The sensors and battery of a quadcopter hang together on rubber dampers. This part joins them. Positions in mm are from the craft's centre, y to the rear.

- Dampers above at (±22.5, -36) and (±22.5, 61): neck 6.5, for 2 thick seats, flange 9.5 x 1.5 beneath. A safety tie, 2.5 x 1, loops through each and back up beside it.
- Underneath, flush:
  - battery 43 x 73 at (0, -8.5), under a 1 thick pad, with a 20 wide strap round battery and tray;
  - event camera case, 49 x 64, at (-58.5, 0), M2 screws on 41 x 56;
  - front camera holder, M2.5 screws at (±20, -74);
  - range sensor in its hood, 39 x 33, at (72, 26), M2 screws 27 apart, with a 6 x 3 plug from above at (66, 18).
- Load: 0.3 kg in all at 60 m/s²; the event camera's share is 3 N.
- Five a year.

One flat piece keeps all the sensors in fixed places to each other. I print it in PETG, 4 mm thick, lying on its top so that the pockets in the underside open upward.

The damper pockets are 10.6 mm wide and 2 mm deep. They leave the 2 mm seats and hide the 1.5 mm flanges, the front two of which would otherwise press on the battery. Grooves 0.5 mm deep keep the safety ties clear of it as well.

The body is 53 mm wide. A 70 mm wing carries the event camera, a 33 mm one the range sensor, and a 46 mm tongue the front camera. The wide wing has a 30 x 52 mm window, which leaves 18 mm of width. Even with the full 32 mm lever to the body, 3 N gives 96 N mm over 48 mm³, or 2 MPa.

M2 inserts are set from below, and two slots, 2.6 x 22 mm, pass the strap.

The part in CadQuery (millimetres):

```python
"""Tray. Its underside is z = 0. The wide wing carries the event camera, the narrow one the range sensor, the tongue the frame camera."""

import math
import cadquery as cq

SIDES = (-1, 1)
LEAD_IN = 0.4
M2_CLEAR = 2.4
M2_INSERT = 3
M2_INSERT_L = 3
DAMPER_X, DAMPER_Y, CUP_D, CUP_BORE = 22.5, (-36, 61), 14, 10.6
DAMPERS = [(sx * DAMPER_X, y) for y in DAMPER_Y for sx in SIDES]
DAMPER_NECK = 6.5
DAMPER_SEAT = 2
DAMPER_FLANGE_T = 1.5
SAFETY_REACH = 8.5
SAFETY_ANGLE = 35
SAFETY_SLOT = (1.8, 3.4)
TRAY_T = 4
TRAY_W, TRAY_REAR, TRAY_R, LOBE_D = 53, 71, 4, 17
TONGUE_W, TONGUE_Y, TONGUE_WINDOW, TONGUE_WINDOW_Y = 46, -80, (27, 19), -58.5
WING_X, WING_W, WING_WINDOW = -84, 70, (30, 52)
TRAY_HOLE_D, TRAY_HOLE_Y = 5, (-31, -18)
NOTCH_L, NOTCH_W = 10, 1.6
CASE_X = -58.5
CASE_SCREWS = (41, 56)
CRADLE_SCREW_X, CRADLE_SCREW_Y = 20, -74
CRADLE_CLEAR = 2.9
RANGER_X = 72
RANGER_Y = 26
HOOD = (39, 33, 23)
RANGER_SCREWS = 27
RANGER_PORT = (-6, -8)
RANGER_SLOT = (9, 5)
BATTERY = (43, 73, 29)
BATTERY_Y = -8.5
STRAP_W, STRAP_T = 20, 1.2
CASE_HOLES = [(CASE_X + sx * CASE_SCREWS[0] / 2, sy * CASE_SCREWS[1] / 2) for sy in SIDES for sx in SIDES]
CRADLE_HOLES = [(side * CRADLE_SCREW_X, CRADLE_SCREW_Y) for side in SIDES]
RANGER_HOLES = [(RANGER_X + side * RANGER_SCREWS / 2, RANGER_Y) for side in SIDES]
SAFETY = [cq.Location((x, y, 0), (0, 0, 1), 90 + math.copysign(1, x) * (90 + math.copysign(SAFETY_ANGLE, y)))
          for x, y in DAMPERS]  # x points inward, along the tie


def upright_at(points, tolerance=0.1):
    """A test for edges that stand at one of the points (x, y)."""
    return lambda edge: any(math.dist((edge.Center().x, edge.Center().y), p) < tolerance for p in points)


def window(length, width, radius):
    """A cutter for a rounded rectangular opening through the tray."""
    return cq.Workplane().box(length, width, TRAY_T, centered=(True, True, False)).edges("|Z").fillet(radius)


def lead_in(d, mouth, inward):
    """The chamfer at the mouth of a hole."""
    return cq.Solid.makeCone(d / 2 + LEAD_IN, d / 2, LEAD_IN, cq.Vector(*mouth), cq.Vector(0, 0, inward))


front, wing = DAMPER_Y[0], WING_W / 2
tip, near, far = RANGER_X + HOOD[0] / 2, RANGER_Y - HOOD[1] / 2, RANGER_Y + HOOD[1] / 2
outline = [(TONGUE_W / 2, TONGUE_Y, TRAY_R), (TONGUE_W / 2, front, 0), (TRAY_W / 2, front, 0),
           (TRAY_W / 2, near, TRAY_R), (tip, near, TRAY_R), (tip, far, TRAY_R), (TRAY_W / 2, far, TRAY_R), (TRAY_W / 2, TRAY_REAR, TRAY_R),
           (-TRAY_W / 2, TRAY_REAR, TRAY_R), (-TRAY_W / 2, wing, 0), (WING_X, wing, TRAY_R), (WING_X, -wing, TRAY_R),
           (-TONGUE_W / 2, -wing, 0), (-TONGUE_W / 2, TONGUE_Y, TRAY_R)]
tray = (
    cq.Workplane()
    .polyline([(x, y) for x, y, _ in outline]).close()
    .extrude(TRAY_T)
    .edges("|Z").filter(upright_at([(x, y) for x, y, radius in outline if radius]))
    .fillet(TRAY_R)
    .pushPoints(DAMPERS[:2]).circle(LOBE_D / 2).extrude(TRAY_T)
    .edges("|Z").filter(upright_at([(side * TONGUE_W / 2, front - LOBE_D / 2) for side in SIDES]))
    .fillet(TRAY_R)
    .pushPoints(DAMPERS[2:]).circle(CUP_D / 2).extrude(TRAY_T)
)

tray = tray.cut(window(*WING_WINDOW, 3).translate((CASE_X, 0, 0)))
tray = tray.cut(window(*TONGUE_WINDOW, 2).translate((0, TONGUE_WINDOW_Y, 0)))
tray = (
    tray.pushPoints([(-TRAY_W / 2, wing + NOTCH_W / 2)]).slot2D(2 * NOTCH_L, NOTCH_W).cutThruAll()
    .pushPoints([(0, y) for y in TRAY_HOLE_Y]).circle(TRAY_HOLE_D / 2).cutThruAll()
)
for side in SIDES:  # for the battery strap
    tray = tray.cut(window(STRAP_T + 1.4, STRAP_W + 2, 1).translate((side * (BATTERY[0] + STRAP_T) / 2, BATTERY_Y, 0)))
# for the range sensor's plug
tray = tray.cut(window(*RANGER_SLOT, 1.5).translate((RANGER_X + RANGER_PORT[0], RANGER_Y + RANGER_PORT[1], 0)))

safety_slot = window(*SAFETY_SLOT, 0.4).translate((SAFETY_REACH, 0, 0)).val()  # for the safety ties
safety_groove = cq.Workplane().box(
    SAFETY_REACH, SAFETY_SLOT[1], TRAY_T - DAMPER_SEAT - DAMPER_FLANGE_T, centered=(False, True, False)
).val()  # keeps the ties off the battery
for place in SAFETY:
    tray = tray.cut(cq.Workplane(obj=safety_slot.moved(place)))
    tray = tray.cut(cq.Workplane(obj=safety_groove.moved(place)))

tray = (
    tray.pushPoints(DAMPERS).circle(DAMPER_NECK / 2).cutThruAll()
    .pushPoints(DAMPERS).circle(CUP_BORE / 2).cutBlind(TRAY_T - DAMPER_SEAT)
    .pushPoints(CASE_HOLES + RANGER_HOLES).circle(M2_CLEAR / 2).cutThruAll()
    .pushPoints(CASE_HOLES + RANGER_HOLES).circle(M2_INSERT / 2).cutBlind(M2_INSERT_L)
    .pushPoints(CRADLE_HOLES).circle(CRADLE_CLEAR / 2).cutThruAll()
)
for x, y in DAMPERS:
    tray = tray.cut(cq.Workplane(obj=lead_in(DAMPER_NECK, (x, y, TRAY_T), -1)))
for x, y in CASE_HOLES + RANGER_HOLES:
    tray = tray.cut(cq.Workplane(obj=lead_in(M2_INSERT, (x, y, 0), 1)))

result = tray
```
